Shank-side body of a hydraulically locked orthosis knee. Datum: the knee axis at the joint's inner face.
- Axle: 11 mm, with a 15 mm head, 1 thick, 12 across flats, that must not turn or stand out. It presses here with up to 6.4 kN.
- Thigh lever (the program's upper part) and cam (its disc): hub radius 9.5, the lever's drawn 4 forward into a chin, swinging 95 degrees between 4.5 and 12.5 outward. The cam's nose, radius 7, must be stopped at the end of flexion.
- Shank bar: 20 x 4, outer face 13.05 outward, top end 32 below, middle line 20 forward. M5 screws 6 and 17.5 from its end.
- Hydraulic unit: lies on the plane at 13.05. Its key is 24 x 9 x 5, centred 10.5 forward and 25.5 below; two M4 screws, 4.5 and 18.5 forward. It also leans on the rear edge of the bar's socket, 6 forward, from 50 to 55.9 below, where the edge's rounded corner begins.
- Cover: M5 screw, 20 forward, 9 below.
- Hard extension stop: replaceable, 3.4 wide, 7 deep, 29.5 forward, its face 1.3 above the axis. Two O-rings 1.2 x 1.3 damp it, 19.8 and 24.5 forward, 0.35 below.
- Roller: 14 mm, 16 to the rear, running from 5 to 24 below. The cheeks of its fork, 8 wide, reach in to 2.6 outward and slide on a guide piece, 26.5 x 1.5 x 1.7, glued in behind them with its middle 20.8 to the rear and 15.6 below.
- Sweat, rain, low weight. 300 a year.

All the interfaces lie on parallel planes, so I mill the body from one 7075 block, 13.05 mm thick. The swing room is 9.05 deep and leaves a 4 mm back, or 2.5 mm under the groove for the fork's cheek. The axle head's recess takes 1 mm of that and the bore's chamfer 0.3, so 6.4 kN bears on 11 x 2.7 mm, or 215 MPa, a stumble load only.

The lower wall of the swing room follows the cam at full flexion, so that flank and nose land in a cradle and not on one edge. That makes the flexion stop without another piece.

The bar's socket is 4 mm deep, with 4 mm of tapped metal behind it; the rest is milled off the leg's side for weight. The key's seat is 5.2 deep with a 1 mm chamfer, to clear the root of the key. Between its two screws a tapped hole lets a spare screw jack the unit off. A 3.3 mm hole under the extension stop's seat takes a punch, so the worn stop can be driven out.

Bare 7075 pits in sweat and rain, most of all against the stainless axle, bar and stop. So the milled body is anodised, 10 µm thick, before it is assembled, with the stop's press seat masked. That seat stays bare, so each stop, the first and every later one, is pressed in with water-resistant grease, which keeps the sweat out. The anodised layer takes about 0.01 of the key's 0.04 mm play and leaves 0.03.

CAD program (CadQuery, mm):

```python
"""Lower part."""

import math
import cadquery as cq

KNEE_RANGE, STOP_ANGLE = 95, 5  # flexion beyond the extension stop, and the stop itself
PLAY = 0.04
BOND = 0.2
BAR_W, BAR_T, BAR_CORNER, BAR_HOLES, SOCKET_BACK = 20, 4, 3, (6, 17.5), 4
BAR_X, SOCKET_W, SOCKET_L = -20, 28, 26.5
LOWER_SOCKET = -32
BACK_T = 4
WASHER_T = 0.5
DISC_T = 8
DISC_Z = BACK_T + WASHER_T
DISC_TOP = DISC_Z + DISC_T
FORK_Z = DISC_TOP + WASHER_T + 0.05
FRONT, REAR, HEAD_R, NOSE_R, SEAM = BAR_X - SOCKET_W / 2, 24.5, 21.5, 19, -18.3
HEAD_BLEND = 18  # the head's arc runs into the rear edge at this angle
SECOND_SCREW = (-20, -9)
AXLE_D = 11
NUT_HEAD = 15
NUT_FLATS = 12
NUT_HEAD_T = 1
HUB_R = 9.5
RAIL_BEVEL = 1
SOCKET_BEVEL = 0.5
CHIN, CHIN_ROOT = 4, 3  # the upper part's eye is drawn forward into a chin, which takes the pull of the disc's boss
STOP_Y = 1.3
BLOCK_Y = 0.8
STOP_X = -29.5
STOP_W = 3.4
STOP_ROOT = 6
STOP_L = 9
STOP_T = 7
STOP_AT, STOP_PUNCH = (STOP_X, STOP_Y - STOP_L + STOP_ROOT / 2), 3.3  # through a hole under its root a punch drives the extension stop out, to exchange it
DAMPERS, DAMPER_BORE, DAMPER_CORD, DAMPER_SEAT = ((-24.5, -0.35), (-19.8, -0.35)), 1.2, 1.3, 1.6
KEY_AT, KEY_L, KEY_W, KEY_T, KEY_ROOT, UNIT_PITCH = (-10.5, -25.5), 24, 9, 5, 1, 14  # seat of the hydraulic unit
JACK_AT = (KEY_AT[0] - 1, KEY_AT[1])  # a unit screw turned in here pushes the unit off
UNIT_SCREWS = [(JACK_AT[0] + side * UNIT_PITCH / 2, JACK_AT[1]) for side in (-1, 1)]
UNIT_HEAD_Z = 4
STEP_X = 7.5
GUSSET_Y = -43
POCKET_AT, POCKET = (-17.5, -16), (18, 5.5)  # lightens the lower part between cover screw and key
TOUCH_STRAIGHT, FLANK_ANGLE, FLANK_ON, CAM_R = -5.1, 20, 0.7, 7
ROLLER_D = 14
PLUNGER_X = 16
PLUNGER_Z = DISC_Z + DISC_T / 2
FLANK = cq.Location((PLUNGER_X, TOUCH_STRAIGHT, 0), (0, 0, 1), FLANK_ANGLE) * cq.Location((0, ROLLER_D / 2, 0))  # where the roller touches, with X along the flank
FORK_W = 8
FORK_T = 11.8
CHEEK_Z = PLUNGER_Z - FORK_T / 2
CHEEK_PLAY = 0.1
GUIDE_W = 1.5
GUIDE_L = 26.5
GUIDE_Y = -15.6
GROOVE_END = 0.2
GROOVE_CORNER = 3.1
GUARD_X = 23.2
GUARD_Y = -11
GUIDE_AT = (PLUNGER_X + (FORK_W + PLAY + GUIDE_W) / 2, GUIDE_Y)
GROOVE_Z = CHEEK_Z - CHEEK_PLAY
RING_Y = -35.7
RING_SET = 0.3
BARREL_Y = RING_Y + RING_SET


def at(place, x=0, y=0):
    """A point given in a place's own coordinates."""
    return (place * cq.Location((x, y, 0))).toTuple()[0][:2]


def polar(radius, angle):
    return radius * math.cos(math.radians(angle)), radius * math.sin(math.radians(angle))


def turned(point, angle):
    return polar(math.hypot(*point), math.degrees(math.atan2(point[1], point[0])) + angle)


def near(piece, *points):
    """The upright edges of a piece that lie nearest to each point."""
    edges = piece.edges("|Z").vals()
    return piece.newObject([min(edges, key=lambda e: math.dist(e.Center().toTuple()[:2], p)) for p in points])


def bore(diameter, start, end, *points):
    """The room of upright holes at these points."""
    return cq.Workplane("XY", origin=(0, 0, start)).pushPoints(points).circle(diameter / 2).extrude(end - start)


def head(bottom, height):
    """The knee's head, from its round top down to bottom."""
    blend = polar(HEAD_R, HEAD_BLEND)
    radius = (REAR - blend[0]) / (1 - math.cos(math.radians(HEAD_BLEND)))
    drop = math.asin(math.sin(math.radians(HEAD_BLEND)) - (blend[1] - bottom) / radius)
    corner = (REAR - radius * (1 - math.cos(drop)), bottom)
    return (
        cq.Workplane("XY")
        .moveTo(*corner)
        .lineTo(FRONT, bottom)
        .lineTo(FRONT, HEAD_R - NOSE_R)
        .radiusArc((FRONT + NOSE_R, HEAD_R), NOSE_R)
        .lineTo(0, HEAD_R)
        .radiusArc(blend, HEAD_R)
        .radiusArc(corner, radius)
        .close()
        .extrude(height)
    )


def cheek_groove(front):
    """The groove in which a cheek of the roller fork runs; the guide piece lies against its rear wall, and stands on a step."""
    rear, step = GUIDE_AT[0] + GUIDE_W / 2, GUIDE_Y - (GUIDE_L + BOND - GUIDE_W) / 2
    groove = (
        cq.Workplane("XY", origin=(0, 0, GROOVE_Z))
        .moveTo(front, GROOVE_END)
        .lineTo(front, BARREL_Y)
        .lineTo(GUIDE_AT[0], BARREL_Y)
        .lineTo(GUIDE_AT[0], step - GUIDE_W / 2)
        .radiusArc((rear, step), -GUIDE_W / 2)
        .lineTo(rear, GROOVE_END)
        .close()
        .extrude(BACK_T - GROOVE_Z)
    )
    return near(groove, (front, GROOVE_END), (rear, GROOVE_END)).fillet(GROOVE_CORNER)


def on_flank(radius):
    """The point of the cam's flank at this radius."""
    pivot = at(FLANK.inverse)if not callable(FLANK.inverse) else at(FLANK.inverse())
    return at(FLANK, pivot[0] + math.sqrt(radius**2 - pivot[1] ** 2))


end, leg_x, hub = LOWER_SOCKET - SOCKET_L, BAR_X + SOCKET_W / 2, HUB_R + 0.3
chin = turned((-CHIN, 0), -STOP_ANGLE)
root, flank, centre = [turned(p, -KNEE_RANGE) for p in (on_flank(hub), at(FLANK, FLANK_ON), at(FLANK, FLANK_ON, CAM_R))]
finger, throat = (chin[0] - math.sqrt(hub**2 - (BLOCK_Y - chin[1]) ** 2), BLOCK_Y), (root[0] + chin[0], root[1] + chin[1])
nose = (STEP_X, centre[1] - math.sqrt(CAM_R**2 - (STEP_X - centre[0]) ** 2))

# Milled to these sizes, then anodised 0.01 thick; the extension stop's press seat is masked, and greased whenever a stop is pressed in
leg = (
    cq.Workplane("XY")
    .polyline([(FRONT, SEAM), (FRONT, end), (leg_x, end), (leg_x, GUSSET_Y), (STEP_X, LOWER_SOCKET), (REAR, LOWER_SOCKET), (REAR, SEAM)])
    .close()
    .extrude(FORK_Z)
)
leg = near(leg, (FRONT, end), (leg_x, end)).fillet(2.6)
leg = near(leg, (leg_x, GUSSET_Y)).fillet(6.2)
lower = head(SEAM, FORK_Z).union(leg)

# room for upper part, disc and roller; flank and nose of the cam land in it as the flexion stop
swing = (
    cq.Workplane("XY", origin=(0, 0, BACK_T))
    .moveTo(*nose)
    .lineTo(STEP_X, end)
    .lineTo(40, end)
    .lineTo(40, 30)
    .lineTo(-40, 30)
    .lineTo(-40, BLOCK_Y)
    .lineTo(*finger)
    .radiusArc(throat, -hub)
    .lineTo(*root)
    .lineTo(*flank)
    .radiusArc(nose, -CAM_R)
    .close()
    .extrude(FORK_Z)
)
swing = near(swing, finger).fillet(CHIN_ROOT)
swing = near(swing, root).fillet(1.3)
# a wall behind the roller stiffens the guide piece's seat
guard = cq.Workplane("XY", origin=(GUARD_X, GUARD_Y - 30, BACK_T)).box(10, 30, FORK_Z, centered=False)
lower = lower.cut(swing.cut(guard))

# socket for the 20 mm system bar, with a bevel round its mouth
bar = cq.Sketch().rect(BAR_W, 40).vertices().fillet(BAR_CORNER)
socket = cq.Workplane("XY", origin=(BAR_X, LOWER_SOCKET - 20, FORK_Z - BAR_T)).placeSketch(bar).extrude(BAR_T)
socket_bevel = (
    cq.Workplane("XY", origin=(BAR_X, LOWER_SOCKET - 20, FORK_Z - SOCKET_BEVEL))
    .placeSketch(bar)
    .extrude(SOCKET_BEVEL, taper=-45)
)
lower = lower.cut(socket)

key = cq.Workplane("XY", origin=(*KEY_AT, FORK_Z - KEY_T - 0.2)).slot2D(KEY_L, KEY_W).extrude(KEY_T + 0.2)
lower = lower.cut(key)

# seat of the extension stop: a flat face on a round root
stop = (
    cq.Workplane("XY", origin=(*STOP_AT, FORK_Z - STOP_T))
    .box(STOP_W, STOP_L - STOP_ROOT / 2 + 2, STOP_T, centered=(True, False, False))
    .union(bore(STOP_ROOT, FORK_Z - STOP_T, FORK_Z, STOP_AT))
)
stop = near(stop, *[(STOP_X + side * STOP_W / 2, STOP_Y - STOP_L + STOP_ROOT) for side in (-1, 1)]).fillet(1.6)
lower = lower.cut(stop)

key_rim = cq.selectors.BoxSelector(
    (KEY_AT[0] - KEY_L / 2 - 0.5, KEY_AT[1] - KEY_W / 2 - 0.5, FORK_Z - 0.5),
    (KEY_AT[0] + KEY_L / 2 + 0.5, KEY_AT[1] + KEY_W / 2 + 0.5, FORK_Z + 0.5),
    boundingbox=True,
)
lower = lower.edges(key_rim).chamfer(KEY_ROOT)
lower = lower.cut(socket_bevel)
lower = lower.cut(cq.Workplane("XY", origin=(*POCKET_AT, BACK_T)).slot2D(*POCKET).extrude(FORK_Z))

# bevel along the front rail
lower = lower.cut(cq.Workplane("XZ", origin=(FRONT, SEAM, FORK_Z)).polygon(4, 2 * RAIL_BEVEL).extrude(SEAM - end))

lower = lower.cut(bore(DAMPER_BORE + 2 * DAMPER_CORD, FORK_Z - DAMPER_SEAT, FORK_Z, *DAMPERS))
lower = lower.cut(bore(STOP_PUNCH, 0, FORK_Z, STOP_AT))

# the socket's back is thinned
lower = lower.cut(
    cq.Workplane("XY", origin=(BAR_X, LOWER_SOCKET - 40, 0))
    .box(60, 40, FORK_Z - BAR_T - SOCKET_BACK, centered=(True, False, False))
)

# the recess that keeps the axle's flatted head from turning
nut_seat = (
    cq.Workplane("XY")
    .box(NUT_FLATS + 0.1, NUT_HEAD + 0.4, NUT_HEAD_T, centered=(True, True, False))
    .edges("|Z")
    .fillet(3)
)
lower = lower.cut(nut_seat).cut(bore(AXLE_D, 0, BACK_T, (0, 0)))
lower = lower.cut(cq.Workplane(obj=cq.Solid.makeCone(AXLE_D / 2 + 0.3, AXLE_D / 2, 0.3, cq.Vector(0, 0, NUT_HEAD_T))))

lower = lower.cut(bore(5, 0, FORK_Z, SECOND_SCREW, *[(BAR_X, LOWER_SOCKET - y) for y in BAR_HOLES]))
lower = lower.cut(bore(4, 0, FORK_Z, JACK_AT))
lower = lower.cut(bore(4.3, 0, FORK_Z, *UNIT_SCREWS)).cut(bore(7.5, 0, UNIT_HEAD_Z, *UNIT_SCREWS))
lower = lower.cut(cheek_groove(PLUNGER_X - FORK_W / 2 - 0.3))

result = lower
```
